- One side of a toy robot's blaster. The whole weapon may weigh 20 g, and it fits either fist.
- Datum: 0.5 above the mouth of the fist's socket; x backward along the barrel, y up, z sideways from the joint plane.
- Socket: 8.2 across and 10 deep, with an O-ring of 7.5 bore that must grip. It has no floor: a lamp, its top 10.6 below the mouth, shines up the axis.
- A clear rod, 4 across, carries that light up the axis and forward along the barrel, at y 26.5.
- Muzzle cap: 9.8 across, with a 10.9 flange from x −43.4 to −42.4. It must not pull out.
- Other half: pegs 1.9 across and 2.4 long at (22, 21), (−20, 15) and (−2, 34).
- A child must not be able to open it.
- 100,000 a year, indoor use.

To stay light the weapon is a hollow shell with 1.5 mm walls, split along the barrel so that each half draws sideways with all its detail. ABS is tough when dropped and takes cement, and a cemented joint gives a child nothing to undo.

The grip ends in half of a peg, 8 across and 10 long. That enters the socket easily and stretches the 7.5 O-ring enough to hold. A 4.1 bore runs up the middle of the peg for the clear rod, so the light comes in where the weapon is held.

The grip reaches down to y 0, so that its underside meets the fist when the peg's tip is 10 deep. The rod ends flush with that tip, and a weapon pushed fully home stays 0.6 clear of the lamp. With the underside at y 0.7 the tip would go 10.7 deep, and the rod would strike the lamp at 10.6. The other half's designer is asked to bring its grip down to y 0 too.

Two ribs cross the barrel at x −20 and −41.7, with half-round notches for the rod. The front one also backs the muzzle's flange, and the nozzle's 10 mm opening is too small for the flange to pass. Closing the halves thus traps rod and muzzle without screws.

Three bosses, 4 across with 2.0 holes, take the other half's pegs and line up the seam while the cement sets.

CAD program (build123d, mm):

```python
"""Blaster left."""

import math
from functools import cache
from build123d import *

RIB = 1.1
DRAFT = 1.2
PIN_DRAFT = 0.6
SOCKET_D = 8
SOCKET_DEPTH = 10
BARREL_Y = 26.5
RECEIVER = [(-40, 17.4, 1), (-28, 17, 0), (-26, 9, 1), (24, 9, 1), (24, 12, 0), (28, 12, 1), (28, 31, 1), (20, 31, 0), (18, 34.6, 1), (-40, 34.6, 1)]
RECEIVER_H = 8.6
GRIP_BLOCK = [(-14, 0), (9, 0), (12, 20), (-16, 20)]  # its underside meets the fist before the rod meets the lamp
SIGHTS = [[(-38.6, 26), (-38, 40.4, 2), (-27, 40.4, 2), (-22, 26)], [(-18, 26), (-9, 41.4, 2), (5, 41, 2), (8, 38), (19, 37.6, 1), (21, 26)]]
LAUNCHER_X, LAUNCHER_RINGS = (-38.6, -13), (-35.4, -30.6, -25.8)
LAUNCHER_Y, LAUNCHER_R = 12, 6.4
BLASTER_PLATES = [(15, 23, 17, 6.4, 1.8), (-31, 30, 12, 1.2, 0.6), (-31, 32, 12, 1.2, 0.6), (3, 14.4, 6, 5, 1), (10.6, 14, 4, 4, 0.7), (17.6, 14, 4, 4, 0.7)]  # x, y, w, h, relief
GRIP_RIBS = (-10, -5, 0, 5)
NOZZLE = [(6.6, -45.4), (7.2, -44.6), (7.2, -36)]
BLASTER_DOME, BLASTER_WINDOW = (-13, 24), (-31, 25, 9, 5)
BLASTER_STUDS = [(-35, 19.8), (-29.6, 19.8), (1.6, 31), (7, 31), (12.4, 31)]
BLASTER_PEGS = [(22, 21), (-20, 15), (-2, 34)]
MUZZLE_D, MUZZLE_X = 9.8, (-57, -43.4)
GUIDE_D = 4


def slope(degrees):
    return math.tan(math.radians(degrees))


def flip(points):
    return [(-p[0], *p[1:]) for p in points]


def both(half):
    """The whole of a symmetric outline, from its right half."""
    return [*half, *flip([p for p in half[::-1] if p[0]])]


def oblong(x, y, w, h):
    return [(x - w / 2, y - h / 2), (x + w / 2, y - h / 2), (x + w / 2, y + h / 2), (x - w / 2, y + h / 2)]


def stroke(line, width):
    """The outline of a line of some width."""
    ways = [(Vector(b) - Vector(a)).normalized() for a, b in zip(line, line[1:])]
    sides = [(a + b).cross(Vector(0, 0, 1)) * (width / 2 / (1 + a.dot(b))) for a, b in zip([ways[0], *ways], [*ways, ways[-1]])]
    return [(p[0] + s.X, p[1] + s.Y) for p, s in zip(line, sides)] + [(p[0] - s.X, p[1] - s.Y) for p, s in zip(line, sides)][::-1]


def corners(points, inset):
    """Each corner of an outline moved in by inset, with the way in and the way out of it, anticlockwise."""
    if sum(a[0] * b[1] - a[1] * b[0] for a, b in zip(points, [*points[1:], points[0]])) < 0:
        points = points[::-1]
    spots = [Vector(p[0], p[1]) for p in points]
    for k, point in enumerate(points):
        come, go = (spots[k] - spots[k - 1]).normalized(), (spots[(k + 1) % len(spots)] - spots[k]).normalized()
        yield point, spots[k] + Vector(0, 0, 1).cross(come + go) * (inset / (1 + come.dot(go))), come, go


def ring(points, z=0, inset=0, r=0, wall=0):
    """The outline as a wire at height z, moved in by wall + inset. A corner without a radius of its own takes r."""
    drawn, moved = list(corners(points, 0)), list(corners(points, wall + inset))
    room = lambda row, k: 0.47 * min((row[k][1] - row[k - 1][1]).length, (row[k][1] - row[(k + 1) % len(row)][1]).length)
    ends, edges = [], []
    for k, (point, spot, come, go) in enumerate(moved):
        turn = math.atan2(come.cross(go).Z, come.dot(go))
        half, sign, radius = math.tan(abs(turn) / 2), math.copysign(1, turn), point[2] if len(point) > 2 else r
        spot += Vector(0, 0, z)
        if radius == 0 or half < 0.02 or min(radius, room(drawn, k) / half) - sign * wall < 0.25:
            ends.append((spot, spot))
            continue
        radius = min(max(min(radius, room(drawn, k) / half) - sign * (wall + inset), 0.15), room(moved, k) * 1.04 / half)
        ends.append((spot - come * radius * half, spot + go * radius * half))
        edges.append((k, Edge.make_three_point_arc(ends[-1][0], spot + (go - come).normalized() * radius * (math.hypot(1, half) - 1), ends[-1][1])))
    edges += [(k + 0.5, Edge.make_line(ends[k][1], ends[(k + 1) % len(ends)][0])) for k in range(len(ends))]
    return Wire([edge for _, edge in sorted(edges, key=lambda e: e[0])])


def solids(*shapes):
    return [s for shape in shapes if shape for s in (solids(*shape) if isinstance(shape, (list, tuple)) else shape.solids())]


def union(*shapes):
    first, *rest = solids(*shapes)
    return Part(solids(first.fuse(*rest) if rest else first))


def facet(points):
    """The plane through three points, facing the pull."""
    a, b, c = map(Vector, points)
    normal = (b - a).cross(c - a)
    return Plane(a, z_dir=normal if normal.Z > 0 else -normal)


def pad(points, top, wall=0, base=0, r=0, draft=DRAFT, bevel=None, facets=(), edge=0):
    """A drafted block. bevel: (in, down) at its top; facets: planes that slice it; edge: radius of the edges that result."""
    low, high = base - (wall > 0), top - wall
    levels = [(low, (low - base) * slope(draft)), (high, (high - base) * slope(draft))]
    if bevel and (knee := top - bevel[1] - wall * math.tan(math.atan2(*bevel) / 2)) < high - 0.2:
        lean = (knee - base) * slope(draft)
        levels[1:] = [(knee, lean), (high, lean + (high - knee) * bevel[0] / bevel[1])]
    block = Solid.make_loft([ring(points, z, inset, r, wall) for z, inset in levels], ruled=True)
    for plane in facets:
        block = block.split(facet(plane).offset(-wall), Keep.BOTTOM)
    block = solids(block)[0]
    if edge and edge - wall > 0.2:
        meet = lambda e: [f.normal_at(e @ 0.5) for f in block.faces() if any(e.is_same(own) for own in f.edges())]
        block = block.fillet(edge - wall, [e for e in block.edges() if (e @ 0.5).Z > low + 0.01 and (n := meet(e))[0].get_angle(n[-1]) > 3])
    return block


def pocket(points, floor, top, wall=0, r=0, draft=DRAFT):
    """A recess that widens toward the outside; with a wall, the recess together with that wall."""
    return Solid.make_loft([ring(points, z, (floor - z) * slope(draft), r, -wall) for z in (floor - wall, top)], ruled=True)


def dome(points, top, crown, wall=0, full=1.0, lean=(0, 0, 0, 0)):
    """A sculpted swell, lofted from the outline to the flat crown (x0, x1, y0, y1). full: 0.7 is an ellipse, 2 a rounded box."""
    rim = ring(points, r=60, wall=wall)
    spots = rim.positions([k / 56 for k in range(56)])
    foot = (min(p.X for p in spots), max(p.X for p in spots), min(p.Y for p in spots), max(p.Y for p in spots))
    low, high = -1.0 * (wall > 0), top - wall
    knee = [side + way * (extra + top * slope(2)) for side, way, extra in zip(foot, (1, -1, 1, -1), lean)]
    sections = []
    for t in (0, 0.04, 0.1, 0.19, 0.33, 0.5, 0.67, 0.81, 0.9, 0.96, 1):
        weights = ((1 - t) ** 2, 2 * full * t * (1 - t), t * t)
        x0, x1, y0, y1, z = (sum(w * v for w, v in zip(weights, column)) / sum(weights) for column in zip((*foot, low), (*knee, high - 0.15), (*crown, high)))
        place = lambda p: (x0 + (p.X - foot[0]) * (x1 - x0) / (foot[1] - foot[0]), y0 + (p.Y - foot[2]) * (y1 - y0) / (foot[3] - foot[2]), z)
        sections.append(Wire([Edge.make_spline([place(p) for p in spots], periodic=True, parameters=list(range(57)))]))
    return Solid.make_loft(sections)


def turned(profile, axis=Axis.Z):
    """A body of revolution, from corners (radius, place along the axis)."""
    out = Vector(0, 0, -1) if abs(axis.direction.Z) < 0.5 else Vector(1, 0, 0)
    return Solid.revolve(Face(Wire.make_polygon([axis.position + out * r + axis.direction * h for r, h in profile])), 360, axis)


def drum(profile, wall=0, axis=Axis.Y):
    """Half of a round body whose axis lies in the parting plane; its end faces have draft."""
    (r0, start), (r1, end) = profile[0], profile[-1]
    moved = [(spot.X, spot.Y) for _, spot, _, _ in corners(both([(r0, start - 3), *profile, (r1, end + 3)]), wall) if spot.X > 0]
    reach = max(r for r, _ in profile) + 4
    frame = [tuple(axis.position + axis.direction * h + axis.direction.cross(Vector(0, 0, s * reach)))[:2] for h, s in ((start + 0.02, 1), (end - 0.02, 1), (end - 0.02, -1), (start + 0.02, -1))]
    return solids(turned([(0, moved[0][1]), *moved, (0, moved[-1][1])], axis) & pad(frame, reach, wall))[0]


def stud(at, d, low, high, draft=PIN_DRAFT):
    """A round pin or hole, d across at low; a positive draft narrows it toward high."""
    far = d / 2 - abs(high - low) * slope(draft)
    plane = Plane((at[0], at[1], low), z_dir=(0, 0, high - low))
    return Solid.make_cone(d / 2, far, abs(high - low), plane) if draft else Solid.make_cylinder(d / 2, abs(high - low), plane)


def bore(start, way, d, length):
    return Solid.make_cylinder(d / 2, length, Plane(start, z_dir=way))


def rib(a, b, low, high, thick=RIB):
    """A rib that hangs from the wall down to low, thick at its tip."""
    return pocket(stroke([a, b], thick), low, high, draft=PIN_DRAFT)


def hollow(room, *inside):
    """The room of a shell, less the bosses and ribs that stand in it."""
    return solids(room.cut(*solids(*inside)))


BARREL_AXIS = Axis((0, BARREL_Y, 0), (1, 0, 0))


def launcher(r, start, end, wall=0):
    """The round-bottomed pod under the barrel."""
    section = [(LAUNCHER_Y - r, -r, r), (LAUNCHER_Y + 11, -r + 0.3, 0), (LAUNCHER_Y + 11, r - 0.3, 0), (LAUNCHER_Y - r, r, r)]
    pod = Solid.extrude(Plane.YZ.offset(start - 1) * Face(ring(section, wall=wall)), (end - start + 2, 0, 0))
    return solids(pod & pad([(start, 0), (end, 0), (end, 30), (start, 30)], 20, wall))[0]


def blaster_bodies(wall=0):
    bodies = [pad(RECEIVER, RECEIVER_H, wall, bevel=(1.2, 1.2)), pad(GRIP_BLOCK, 7.6, wall, r=1, bevel=(1, 1)), drum(NOZZLE, wall, BARREL_AXIS)]
    x, y = BLASTER_DOME
    bodies += [launcher(LAUNCHER_R, *LAUNCHER_X, wall), dome(oblong(x, y, 18, 18), 12.8, (x - 1, x + 1, y - 1, y + 1), wall, full=0.75)]
    return [*bodies, *(pad(points, 4.6, wall, bevel=(0.8, 0.8)) for points in SIGHTS)]


def blaster_room(wall=1.5):
    return union(blaster_bodies(wall))


def blaster_openings():
    """Half of the muzzle's seat, and of the bore of the peg that the light guide stands in."""
    return [bore((NOZZLE[0][1] - 1, BARREL_Y, 0), (1, 0, 0), MUZZLE_D + 0.2, 3), bore((0, -SOCKET_DEPTH - 1, 0), (0, 1, 0), GUIDE_D + 0.1, SOCKET_DEPTH + 4)]


@cache
def blaster_skin():
    with BuildPart() as blaster:
        add(blaster_bodies())
        add(drum([(SOCKET_D / 2 - 0.4, -SOCKET_DEPTH), (SOCKET_D / 2, 1 - SOCKET_DEPTH), (SOCKET_D / 2, 1.5)]))
        add([stud(at, 2.6, RECEIVER_H - 0.5, RECEIVER_H + 0.7, 20) for at in BLASTER_STUDS])
        add([pad(oblong(x, y, w, h), RECEIVER_H + rise, base=RECEIVER_H - 0.5, r=h / 3, bevel=(rise / 3, rise / 2)) for x, y, w, h, rise in BLASTER_PLATES])
        add([launcher(LAUNCHER_R + 0.9, x - 1.5, x + 1.5) for x in LAUNCHER_RINGS])
        add([pad(oblong(x, 5.4, 1.6, 7), 8.1, base=7) for x in GRIP_RIBS])
        add(stud(BLASTER_DOME, 19, RECEIVER_H - 0.5, RECEIVER_H + 0.5, 10))
        add(pad([(-9, 36.2), (4, 36.2), (3, 39.2), (-7, 39.4)], 6, base=4.1, draft=-10), mode=Mode.SUBTRACT)
        add(pocket(oblong(*BLASTER_WINDOW), 5, 12, r=0.5), mode=Mode.SUBTRACT)
    return blaster.part


def blaster_inside():
    return [*(stud(at, 4, -2, 15, -PIN_DRAFT) for at in BLASTER_PEGS), *(rib((x, 19), (x, 36), -2, 15) - bore((x - 2, BARREL_Y, 0), (1, 0, 0), GUIDE_D + 0.1, 4) for x in (-20, MUZZLE_X[1] + 1.7))]


with BuildPart() as blaster:
    add(blaster_skin())
    add(hollow(blaster_room(), blaster_inside()), mode=Mode.SUBTRACT)
    add([*blaster_openings(), *(stud(at, 2, -1, 3, 0) for at in BLASTER_PEGS)], mode=Mode.SUBTRACT)

result = blaster.part
```
